A gripper's driven finger swings on a geared aluminium crank, 3.04 mm thick with a 6.00 mm reamed hole, which turns on a fixed 3.93 mm pin. The fingertip is about 100 mm from that pin, and play at the pivot may let it rise or droop by 1 mm at most. Taking the crank's lower face as datum, the pin is free down to a shoulder 6.2 mm below; above the crank only a thin washer fits, so nothing may stand proud there. Tooth and finger forces add up to about 150 N on the pivot if the servo stalls. Design the bearing between crank and pin, 500 a year, for dry indoor use.

The crank is too thin to guide itself. With 0.07 mm of play over 3.04 mm, the tip would move 0.07 / 3.04 × 100 = 2.3 mm. The only room is below, so the bush hangs 6 mm under the crank and makes the bearing 9.04 mm long.

A 6.03 mm spigot, as long as the crank is thick, is pressed into the hole; a 0.3 mm chamfer leads it in. The 8 mm body below forms a shoulder that sets it square.

The bore is reamed to 4.00 mm. Pressing closes it by up to 0.03 in the spigot, so play is about 0.04 mm there and 0.07 in the body. The tip then moves 0.055 / 9.04 × 100 = 0.6 mm.

I turn it from brass, with spigot, shoulder and bore in one chucking so they run true. If the spigot takes the whole 150 N, the pressure is 150 / (3.93 × 3.04) = 12.6 MPa, which brass stands for the moment of a stall.

CAD program (CadQuery, mm):

```python
"""Crank bush. Origin on the shoulder; the spigot is pressed into the idle crank."""

import cadquery as cq

FINE_LEAD_IN = 0.3
CRANK_T = 3.04
PIVOT_D = 4
BUSH_D, BUSH_L, BUSH_SEAT, BUSH_PRESS = 8, 6, 6, 0.03  # lengthens the idle crank's bearing

bush = (
    cq.Workplane("XY")
    .circle(BUSH_D / 2)
    .extrude(-BUSH_L)
    .faces(">Z")
    .workplane()
    .circle((BUSH_SEAT + BUSH_PRESS) / 2)
    .extrude(CRANK_T)
    .faces(">Z")
    .edges()
    .chamfer(FINE_LEAD_IN)
    .faces(">Z")
    .workplane()
    .hole(PIVOT_D)
)

result = bush
```
